A cable chain links a gantry's carriage to its rising column; this bracket holds the chain's fixed end out beside the column. Positions in mm: left of the carriage's middle, and forward of its mounting face.

- Mounting face: two M5 threads 66 left, 16 apart in height; their mid-height is the level datum
- Chain end: flat upright base, 54 left, on the bracket's left side. M5 screws at 100.5 and 124.5 forward, level with the datum; the chain reaches 139.5 forward
- The column's side passes 36.3 left of the middle; its end caps reach 41 left, but stay above and below the bracket over the whole stroke
- Cables come down along the bracket and need two tie mounts with M4 screws, 22.5 and 50.5 forward, 4 below the datum
- Chain and lines weigh 0.7 kg; sideways acceleration up to 50 m/s²
- 400 a year

One bend does the job: a short foot on the mounting face and a long blade standing forward. Laser-cut and bent stainless 304 needs no tooling and no paint where cables rub.

The blade is weak in just the direction that the carriage shakes it. The chain pulls with 0.7 x 50 = 35 N at 112 mm, or 3.9 Nm. In 4 mm sheet, 38 mm high, that is 39 MPa and about 0.4 mm of sway; 2 mm sheet would sway eight times as far. The thickness also holds M4 threads, so the tie mounts need no nuts on the column's side.

The blade fills 50 to 54 mm left of the middle, which leaves 13.7 mm to the passing column. It ends level with the chain's far side, with its corners cut off at 6 mm. The foot turns outward, so its two screws can be reached from the front.

CAD program (OpenSCAD, mm):

```openscad
// Chain arm.

$fn = 96;
eps = 0.01;

CARRIAGE_X = 810;
CLEAR_5 = 5.5;
CARRIAGE_FACE = -111.5;
PLATE_T = 12;
Z_PLATE_FACE = CARRIAGE_FACE - 2 * PLATE_T;
END_FACE = 18;
Z_CHAIN_W = 54;
Z_CHAIN_Y = -248;
Z_CHAIN_END_X = CARRIAGE_X - 72;
Z_CHAIN_HOLES = 12;
ARM_T = 4;
ARM_H = 38;
ARM_FOOT_X = -74;
ARM_SCREW_X = -66;
ARM_SCREW_Z = 8;
ARM_TIE_Y = [-158, -186];
ARM_TIE_D = 4;
ARM_TIE_Z = -4;
ARM_CHAMFER = 6;
ARM_X = Z_CHAIN_END_X - CARRIAGE_X + END_FACE;
SIDES = [-1, 1];

tip = Z_CHAIN_Y - Z_CHAIN_W / 2 - Z_PLATE_FACE;

// The points of a quarter arc about c, from angle 0 to 90.
function quarter(c, r, n = $fn / 4) =
    [for (k = [0 : n]) c + r * [cos(90 * k / n), sin(90 * k / n)]];

// The section of the bent strip; inside radius one thickness.
module bent(t) {
    c = [ARM_X - t, -2 * t];
    inner = quarter(c, t);
    outer = quarter(c, 2 * t);
    polygon(concat(
        [[ARM_FOOT_X, 0], [ARM_FOOT_X, -t]],
        [for (k = [len(inner) - 1 : -1 : 0]) inner[k]],
        [[ARM_X, tip], [ARM_X + t, tip]],
        outer
    ));
}

// A hole through the foot, along y.
module foot_hole(d, x, z) {
    translate([x, eps, z])
        rotate([90, 0, 0])
            cylinder(d = d, h = ARM_T + 2 * eps);
}

// A hole through the arm, along x.
module arm_hole(d, y, z) {
    translate([ARM_X - eps, y, z])
        rotate([0, 90, 0])
            cylinder(d = d, h = ARM_T + 2 * eps);
}

// The corner that is cut off the tip, above or below.
module tip_corner(side) {
    translate([ARM_X - eps, 0, 0])
        rotate([90, 0, 90])
            linear_extrude(ARM_T + 2 * eps)
                polygon([
                    [tip - eps, side * (ARM_H / 2 - ARM_CHAMFER - eps)],
                    [tip - eps, side * (ARM_H / 2 + eps)],
                    [tip + ARM_CHAMFER + eps, side * (ARM_H / 2 + eps)]
                ]);
}

module chain_arm() {
    difference() {
        linear_extrude(ARM_H, center = true)
            bent(ARM_T);
        for (side = SIDES) {
            tip_corner(side);
            foot_hole(CLEAR_5, ARM_SCREW_X, side * ARM_SCREW_Z);
            arm_hole(CLEAR_5, Z_CHAIN_Y + side * Z_CHAIN_HOLES - Z_PLATE_FACE, 0);
        }
        for (y = ARM_TIE_Y)
            arm_hole(ARM_TIE_D, y - Z_PLATE_FACE, ARM_TIE_Z);
    }
}

chain_arm();
```
